The hollow forearm of a vacuum robot is open at the top. A lid keeps particles from its steel bands off the wafers. Datum: elbow axis at (0, 0), wrist axis at (400, 0).

- Forearm outline: radius 52 mm about the elbow and 55 mm about the wrist, joined by tangents; the wall is 7 mm thick
- M3 threads along the wall's middle: at x = 75, 200 and 325 on both sides, and two at each end, 45° off the long axis; also at (245, 0) and (315, 0) on a rib
- An 80 mm round seat turns in the lid's plane about the wrist axis
- A hand sweeps past, 6 mm above the forearm's top face
- Its weight counts: it is carried at the end of the arm
- Vacuum; the forearm is pumped out through its floor
- 150 a year

Nothing loads this lid, so it should be light and low. It is laser cut from 1.52 mm 5052 sheet and left bare, since anodising holds gas. With a button head of 1.65 mm it stands 3.2 mm above the forearm, under the hand's 6 mm.

The outline repeats the forearm's, so the edges are flush and nothing catches. Twelve 3.4 mm holes match the threads; the two on the rib hold the middle of the sheet down.

At the wrist an 82 mm window leaves a gap of 1 mm around the turning seat. A rubbing seal there would shed particles of its own. The narrow gap does not, and the air inside leaves through the floor, so the lid needs no vents.

The part in CadQuery (millimetres):

```python
"""Forearm lid."""

import math
import cadquery as cq

CLEAR = {3: 3.4, 4: 4.5, 5: 5.5, 6: 6.6, 8: 8.5}


def polar(radius, angle):
    return radius * math.cos(math.radians(angle)), radius * math.sin(math.radians(angle))


LINK = 400
FORE_LID_T = 1.52
FORE_ELBOW_R = 52
WRIST_R = 55
FORE_WALL = 7
FORE_RIB = (230, 330, 7)
FORE_PLAN = [(0, 0, FORE_ELBOW_R), (LINK, 0, WRIST_R)]
LID_WINDOW = 82


def tangent_angles(circles):
    """For a band that runs anticlockwise round circles (x, y, r): the way its outside faces as it leaves each."""
    return [math.degrees(math.atan2(v - y, u - x) - math.acos((r - s) / math.hypot(u - x, v - y)))
            for (x, y, r), (u, v, s) in zip(circles, circles[1:] + circles[:1])]


def on_circle(circle, angle):
    x, y = polar(circle[2], angle)
    return circle[0] + x, circle[1] + y


def grown(circles, by):
    return [(x, y, r + by) for x, y, r in circles]


def lid_screws(plan, wall, rib, stations, angles):
    """Along the middle of the wall, round both ends, and on the rib."""
    middle = grown(plan, -wall / 2)
    side = [(on_circle(a, way), on_circle(b, way)) for a, b, way in zip(middle, middle[1:], tangent_angles(middle))]
    half = [(x, next(a[1] + (b[1] - a[1]) * (x - a[0]) / (b[0] - a[0]) for a, b in side if a[0] <= x <= b[0])) for x in stations]
    half += [on_circle(middle[0], 180 + angles), on_circle(middle[len(middle) // 2], -angles)]
    return half + [(x, -y) for x, y in half] + [(rib[0] + 15, 0), (rib[1] - 15, 0)]


FORE_LID_SCREWS = lid_screws(FORE_PLAN, FORE_WALL, FORE_RIB, (75, 200, 325), 45)


def wrap(circles):
    """The outline that a taut band takes round circles."""
    leaves = tangent_angles(circles)
    outline = cq.Workplane("XY").moveTo(*on_circle(circles[0], leaves[-1]))
    for k, circle in enumerate(circles):
        start, turn = leaves[k - 1], (leaves[k] - leaves[k - 1]) % 360
        outline = (
            outline
            .threePointArc(on_circle(circle, start + turn / 2), on_circle(circle, leaves[k]))
            .lineTo(*on_circle(circles[(k + 1) % len(circles)], leaves[k]))
        )
    return outline.wire()


LINK_END = [(LINK, 0)]


def lid_plan(plan, screws):
    return (
        wrap(plan)
        .pushPoints(LINK_END).circle(LID_WINDOW / 2)
        .pushPoints(screws).circle(CLEAR[3] / 2)
    )


result = lid_plan(FORE_PLAN, FORE_LID_SCREWS).extrude(FORE_LID_T)
```
